The hub brings a motor's torque into a strain wave gear through a coupling that lets the cam float. Take the cam's front face, toward the motor, as datum.

- Motor shaft: 14 mm, with a 5 mm key to DIN 6885; the host fixes the hub along it.
- Cam and coupling disc sit round the hub, both bored 26.6 mm. They must be free to shift 0.2 mm sideways.
- The disc's rear slot is 32 mm wide and 2.4 mm deep, with its floor 14.7 mm behind the datum. The hub drives it there with close play.
- In front of the cam lie a 0.8 mm washer, bored 26.2 mm, and a standard 26 x 1.2 shaft circlip, with 0.2 mm of end play.
- Screw heads begin 19.5 mm behind the datum.
- Torque reaches 3.7 N m, speed 5,000 rpm.
- 2,000 hubs a year.

At 3.7 N m the key presses with 3.7 / 0.007 = 530 N, about 11 MPa on the keyway's side. Plain C45 is enough. The hub is turned from bar, its head milled and its keyway broached; bore and driving flats are ground.

The barrel is 26 mm across, to suit the circlip, and leaves 0.3 mm all round inside cam and disc. At its rear a 40 mm head, 3 mm thick, is cut to a tenon 31.985 mm wide. That gives 0.015 mm of play in the slot, on flats 24 mm long.

The keyway runs right through, so a broach can pass. It points at one of the flats. At the circlip groove, 24.9 mm across, 2.8 mm of steel remains over the keyway's corners.

The hub is 21.7 mm long. It ends 1.8 mm short of the screw heads behind it, and stands 1.7 mm past the circlip groove in front.

The model, in OpenSCAD:

```openscad
// Input hub. z points to the motor, and the cam's front face lies at z = 1.

$fn = 96;
eps = 0.01;

BREAK = 0.3;
WAVE_W = 9;
WAVE_INSET = 1.5;
CUP_FLEX_Z = 2.5;
CUP_CAM_Z = CUP_FLEX_Z - WAVE_INSET;

// bore H7, keyway to DIN 6885
HUB_D = 26;
HUB_Z = 5;
HUB_BORE = 14;
KEY_W = 5;
KEY_TO = 9.3;

WASHER_T = 0.8;
CLIP_GROOVE_D = 24.9;
CLIP_GROOVE_W = 1.3;
END_PLAY = 0.2;  // lets the coupling slide
CLIP_Z = CUP_CAM_Z + WASHER_T + END_PLAY;

// Oldham coupling with ground flats
TENON_D = 40;
TENON_W = 32;
TENON_H = 2.5;
TENON_FIT = 0.015;

INSERT_WEB = 2;
HUB_HEAD = 3;
CAM_BACK_Z = CUP_CAM_Z - WAVE_W - 1.2;
WEB_Z = CAM_BACK_Z - TENON_H;
HUB_HEAD_Z = WEB_Z - INSERT_WEB;

// Corners as [diameter, level, chamfer]
INPUT_HUB = [
    [HUB_BORE, HUB_Z, BREAK],
    [HUB_D, HUB_Z, BREAK],
    [HUB_D, CLIP_Z + CLIP_GROOVE_W],
    [CLIP_GROOVE_D, CLIP_Z + CLIP_GROOVE_W],
    [CLIP_GROOVE_D, CLIP_Z],
    [HUB_D, CLIP_Z],
    [HUB_D, HUB_HEAD_Z],
    [TENON_D, HUB_HEAD_Z, BREAK],
    [TENON_D, HUB_HEAD_Z - HUB_HEAD, BREAK],
    [HUB_BORE, HUB_HEAD_Z - HUB_HEAD, BREAK]
];

function spot(corner) = [corner[0] / 2, corner[1]];
function toward(from, to) = (to - from) / norm(to - from);

// A half section as [radius, level] points, with its chamfers.
function outline(corners) = [
    for (k = [0 : len(corners) - 1])
        let (
            n = len(corners),
            corner = corners[k],
            here = spot(corner),
            back = toward(here, spot(corners[(k + n - 1) % n])),
            ahead = toward(here, spot(corners[(k + 1) % n]))
        )
        each (len(corner) < 3
            ? [here]
            : [here + back * corner[2], here + ahead * corner[2]])
];

module tenon_waste(level, angle) {
    translate([0, 0, level - HUB_HEAD - eps])
        linear_extrude(HUB_HEAD + 2 * eps)
            difference() {
                circle(r = TENON_D / 2 + 1);
                rotate(angle)
                    square([2 * TENON_D, TENON_W - TENON_FIT], center = true);
            }
}

module keyway() {
    translate([0, -KEY_W / 2, HUB_HEAD_Z - HUB_HEAD - eps])
        cube([KEY_TO, KEY_W, HUB_Z - HUB_HEAD_Z + HUB_HEAD + 2 * eps]);
}

difference() {
    rotate_extrude()
        polygon(outline(INPUT_HUB));
    tenon_waste(HUB_HEAD_Z, 90);
    keyway();
}
```
